Between a robot's turning head and its fixed torso a gap would show the mechanism. A dark collar is to close it. Datum: neck axis on top of the 3 mm neck plate; y rearward.

- The head's underside is 34 mm up, 102 mm across, and turns 45° each way.
- The torso's opening, 30 mm up, is about 101 mm across at its narrowest. The torso may shift slightly and must not touch the collar.
- A 24 mm post stands on the axis. Two 10 mm stop pins stand at (±21.4, −10.9).
- The head's cable passes a 22 mm hole in the plate at (0, 25) and must not chafe on it.
- Tapping screws, 2.9 mm, pass the plate at (±30, ±20) into a bracket below.
- Indoors; 20 a year.

Nothing loads this piece, so clearances decide its shape. It is a cup of painted PA12, 98 mm across with 3 mm walls. That leaves about 1.5 mm to the torso's opening at the tightest point. The rim stops 0.8 mm below the head: close enough to hide the inside, yet free when the head turns.

The 3 mm floor lies on the plate and is pierced for the post with 0.2 mm of play all round, and for the stop pins with 0.5 mm. Four 3.2 mm holes let the bracket's own screws clamp the collar too, so it needs no fixings of its own.

A short tube under the floor, 21.4 mm outside and 18.6 inside, drops through the plate's hole. It lines the metal edge where the head's cable flexes. Printing makes the cup and this offset tube together.

The part in FreeCAD (millimetres):

```python
"""Neck collar. It stands free in the torso's opening, and is the dark line between neck and torso.

The z axis is the neck axis; the top of the neck plate, from which the brief measures, lies at z = 1250."""

import math
import FreeCAD as App
import Part
from FreeCAD import Vector

HEAD_Z = 1284
PILOT_CLEAR = 3.2
THIN = 3
NECK_PLATE_Z = 1247
SHAFT_D = 12
SHAFT_SLIDE = SHAFT_D - 0.03
NECK_FLOOR, NECK_BEARING_Z, SERVO_Z = NECK_PLATE_Z + THIN, 1292, 1338
HORN = (12, (9, 15), (20, 17.2))
COUPLING_H = 8
TANG = (5.5, 2.8)
COUPLING_Z = SERVO_Z - HORN[-1][1] - 0.2 - COUPLING_H
NECK_POST = (NECK_FLOOR, (24, 1266), (16, NECK_BEARING_Z), (SHAFT_SLIDE, COUPLING_Z + TANG[1]))  # the post's steps; the collar goes round the 24 mm foot
COLLAR_SCREWS = [(x, y) for x in (-30, 30) for y in (-20, 20)]
STOP_PIN = (NECK_FLOOR, (10, NECK_BEARING_Z - 2), (5, NECK_BEARING_Z + 6))
STOP_PIN_R = 24
STOP_PIN_ANGLE = 63
NECK_CABLE_Y = 25
NECK_CABLE_HOLE = 22
Z = Vector(0, 0, 1)
FAR = 2000


def rod(start, way, d, length):
    return Part.makeCylinder(d / 2, length, start, way)


def polar(r, angle):
    return Vector(r * math.cos(math.radians(angle)), r * math.sin(math.radians(angle)), 0)


def outline(steps, edge=0.4, bore=False):
    """(radius, z) along a turned outline, with a lead-in on each outer corner that has room for one."""
    z, points, way = steps[0], [], -1 if bore else 1
    sizes = [-way * FAR, *(d for d, _ in steps[1:]), -way * FAR]
    for k, (d, end) in enumerate(steps[1:], 1):
        first, last = (edge if way * (d - sizes[k + i]) > 4 * edge and end - z > 2 * edge else 0 for i in (-1, 1))
        points += [(d / 2 - way * first, z), (d / 2, z + first), (d / 2, end - last), (d / 2 - way * last, end)]
        z = end
    return list(dict.fromkeys(points))


def spun(points):
    """The solid between an outline of (radius, z) and the z axis."""
    corners = list(dict.fromkeys([(0, points[0][1]), *points, (0, points[-1][1])]))
    wire = Part.makePolygon([Vector(r, 0, z) for r, z in corners + corners[:1]])
    return Part.Face(wire).revolve(Vector(0, 0, 0), Z, 360)


def turned(steps, edge=0.4, bore=False):
    return spun(outline(steps, edge, bore))


STOP_PINS = [polar(STOP_PIN_R, -90 + s * STOP_PIN_ANGLE) for s in (1, -1)]

collar = turned((NECK_FLOOR, (98, HEAD_Z - 0.8)))
collar = collar.cut(turned((NECK_FLOOR, (NECK_POST[1][0] + 0.4, NECK_FLOOR + 3), (92, HEAD_Z - 0.8)), bore=True))
cable = Vector(0, NECK_CABLE_Y, NECK_PLATE_Z - 1)
collar = collar.fuse(rod(cable, Z, NECK_CABLE_HOLE - 0.6, THIN + 1)).removeSplitter()  # lines the plate's hole for the head's harness
holes = [rod(p + Z * NECK_FLOOR, Z, STOP_PIN[1][0] + 1, 3) for p in STOP_PINS]
holes += [rod(cable, Z, 18.6, 10), *(rod(Vector(x, y, NECK_FLOOR), Z, PILOT_CLEAR, 3) for x, y in COLLAR_SCREWS)]
collar = collar.cut(holes).removeSplitter()

result = collar
Part.show(result)
```
